- Guards a bundle of four cables, 15 mm across, where it passes through a fast hollow shaft in a robot's forearm joint.
- It turns with the forearm. Datum: the reducer's output face, positive toward the forearm. This face has a hole of 46.6 mm.
- The forearm's hub is screwed on that face. It has a recess of 53 mm, 3 mm deep, then a bore of 34 mm down to 16 mm.
- On the other side the hollow shaft has a bore of 36 mm, from -1 to -83 mm, and spins at up to 3,000 rpm.
- The cables twist by up to 190° each way and must never touch the spinning shaft.
- Some grease may creep in.
- 300 a year.

The tube must be smooth inside and harmless if it brushes the spinning shaft, so it is acetal, turned from thick tube. Metal would score the shaft or the cables.

The outside is 34 mm, which leaves 1 mm all round in the 36 mm bore. The inside is 28 mm, almost twice the bundle, so the cables can twist freely; the wall is 3 mm.

Glue holds poorly on acetal, so a collar does the work. At 52 x 3 mm it is as thick as the recess is deep and is trapped when the hub is screwed on. In front of it, 12 mm of tube sits in the hub's bore with 0.04 mm of play and keeps it straight. Behind it the tube runs on for 90 mm, 7 mm past the end of the spinning shaft, so no cable can touch the rim. The ends are chamfered by 0.8 mm.

The part in FreeCAD (millimetres):

```python
"""Cable tube 4. z = 0 is the collar's front face, at +3 from the brief's datum, and z points away from the forearm."""

import FreeCAD as App
import Part
from FreeCAD import Vector

LEAD = 0.8  # lead-in of seats and spigots
PLAY = 0.04
FIT = PLAY / 2
TUBES = {1: (56, 48, 16, 116, 64), 3: (40, 34, 10, 106, 46), 4: (34, 28, 12, 90, 52)}  # outside, bore, length of the seat, length beyond the collar, collar
COLLAR_T = 3
Z = Vector(0, 0, 1)


def broken(points, size=0.5):
    """A half section whose corners marked True are chamfered."""
    out = []
    for k, p in enumerate(points):
        here = Vector(p[0], 0, p[1])
        if len(p) > 2:
            for q in (points[k - 1], points[(k + 1) % len(points)]):
                out.append(here + (Vector(q[0], 0, q[1]) - here).normalize() * size)
        else:
            out.append(here)
    return out


def turned_piece(profile):
    face = Part.Face(Part.makePolygon(profile + profile[:1]))
    return face.revolve(Vector(0, 0, 0), Z, 360)


def tube_profile(axis):
    """A cable tube: its collar lies from z = 0 up, and its seat below."""
    outside, bore, seat, length, collar = TUBES[axis]
    a, b = bore / 2, outside / 2
    return broken([
        (a, -seat, True),
        (b - FIT, -seat, True),
        (b - FIT, 0),
        (collar / 2, 0),
        (collar / 2, COLLAR_T),
        (b, COLLAR_T),
        (b, COLLAR_T + length, True),
        (a, COLLAR_T + length, True),
    ], LEAD)


result = turned_piece(tube_profile(4))
Part.show(result)
```
